- Supports the motor end of a worm shaft and backs its thrust bearing; it also centres the gearhead.
- Datum: the gearhead's mounting face on the housing; depths run inward.
- Housing seat: 30.5 mm bore, with a 34.2 mm counterbore 2 mm deep.
- Gearhead: a flat face screwed over the seat, with a boss 24 mm across and 3 mm high.
- Worm journal: 16.96 mm, reaching to 4 mm below the datum.
- Thrust bearing 17 × 30 × 4 mm, on a shaft collar at depth 17 mm; it needs 0.1 mm end play.
- Thrust 2.3 kN, peak 3.5 kN; radial load below 0.5 kN, peak 0.7 kN; 80 rpm.
- Grease from the worm's chamber must not reach the gearhead.
- 2,000 pieces a year.

One turned piece can do all three jobs, and one chucking makes journal bore and housing seat concentric. At 80 rpm a plain bearing is enough: 500 N over 17 mm × 6.4 mm of journal is 4.6 MPa at 0.07 m/s, light duty for greased phosphor bronze.

The length follows from the stack: 17 − 4 − 0.1 = 12.9 mm. The inner end backs the thrust bearing. A 34 mm flange, 2 mm thick, fills the counterbore, and the gearhead clamps it, so the bush needs no screws of its own and the thrust passes into the gearhead's face.

The outer end is bored to 24.1 mm, 3.3 mm deep, to centre the gearhead's boss without touching its end. A groove 2 mm wide and 19.5 mm across takes a 1.5 mm O-ring, squeezed by 15% on the journal, which keeps the grease on the worm's side.

The model, in CadQuery:

```python
"""Worm bush. Guides the worm, backs its thrust bearing and centres the gearhead, which clamps its flange.

z runs from the inner end toward the gearhead, whose mounting face, the brief's datum, is at z = 12.9.
PAD_V1 (the same face) and WORM_COLLAR are measured along the worm, from the middle of its thread.
"""

import cadquery as cq

WORM_JOURNAL_D = 17
WORM_COLLAR = (46, 50)
END_PLAY = 0.1
THRUST_BIG = (17, 30, 4)
BUSH_SEAT_D, BUSH_FLANGE_D, BUSH_FLANGE_T = 30.5, 34, 2
BUSH_GROOVE_D = 19.5
BUSH_GROOVE_Z = 6
BUSH_GROOVE_W = 2
PAD_V1 = 67
GEARHEAD_BOSS_D = 24
GEARHEAD_BOSS_H = 3

BUSH_L = PAD_V1 - WORM_COLLAR[1] - THRUST_BIG[2] - END_PLAY
BUSH_OUTSIDE = [(BUSH_SEAT_D / 2 - 0.52, 0), (BUSH_SEAT_D / 2 - 0.02, 0.5), (BUSH_SEAT_D / 2 - 0.02, BUSH_L - BUSH_FLANGE_T),
                (BUSH_FLANGE_D / 2, BUSH_L - BUSH_FLANGE_T), (BUSH_FLANGE_D / 2, BUSH_L)]
BUSH_INSIDE = [(WORM_JOURNAL_D / 2, 0), (WORM_JOURNAL_D / 2, BUSH_L - GEARHEAD_BOSS_H - 0.3),
               (GEARHEAD_BOSS_D / 2 + 0.05, BUSH_L - GEARHEAD_BOSS_H - 0.3), (GEARHEAD_BOSS_D / 2 + 0.05, BUSH_L)]

groove = cq.Workplane("XY", origin=(0, 0, BUSH_GROOVE_Z)).circle(BUSH_GROOVE_D / 2).extrude(BUSH_GROOVE_W)

bush = (
    cq.Workplane("XZ")
    .polyline(BUSH_OUTSIDE + BUSH_INSIDE[::-1])
    .close()
    .revolve(360, (0, 0, 0), (0, 1, 0))
    .cut(groove)
)

result = bush
```
